- Purpose: keep welding dust and spatter out of a robot's housings where a cable harness comes out.
- The way out is a straight channel, 36 mm wide and 34 mm deep, with square corners in section. A flat cover closes its open side.
- The harness wears a round sleeve of 28 mm. A clamp nearby holds its centre in the middle of the channel, 17 mm under the cover.
- The sleeve twists and shifts slightly as the robot moves, and must not be chafed.
- The harness arrives with its plugs already fitted, and these are wider than the sleeve.
- There are two such channels in each robot, so 3,000 pieces a year.

The gap to fill is a rectangle with a round harness in its middle. Soft foam suits it: it doesn't chafe the sleeve and gives way when the harness shifts. Flame-retardant, closed-cell sheet resists stray spatter and doesn't soak up oil.

The outline is 36 × 34 mm, the channel's own section, so the walls and the cover locate it across the harness. They don't squeeze it, so the moving sleeve could work it out along the channel. It is therefore glued to the channel's walls, but not to the cover, which must come off again. The hole is 29 mm. That leaves 0.5 mm round the sleeve, so the harness can twist without dragging the foam. A thin ring stays open, but a thickness of 12 mm makes it a long way in for dust.

The plugs won't pass the hole, so a 0.5 mm slit runs from the hole to one edge and the collar is opened over the sleeve. At the thinnest point 2.5 mm of foam is left, enough to handle it with care. Hole, slit and outline are cut in one stroke.

The part in OpenSCAD (millimetres):

```openscad
// Foam collar.

$fn = 96;

NOTCH_WIDTH = 36;
NOTCH_DEPTH = 34;
COLLAR_BORE = 29;  // a slit foam collar shuts each notch round the harness
COLLAR_THICK = 12;
SLIT_WIDTH = 0.5;

module collar() {
    linear_extrude(COLLAR_THICK)
        difference() {
            square([NOTCH_WIDTH, NOTCH_DEPTH], center = true);
            circle(d = COLLAR_BORE);
            translate([-SLIT_WIDTH / 2, 0])
                square([SLIT_WIDTH, NOTCH_DEPTH]);
        }
}

collar();
```
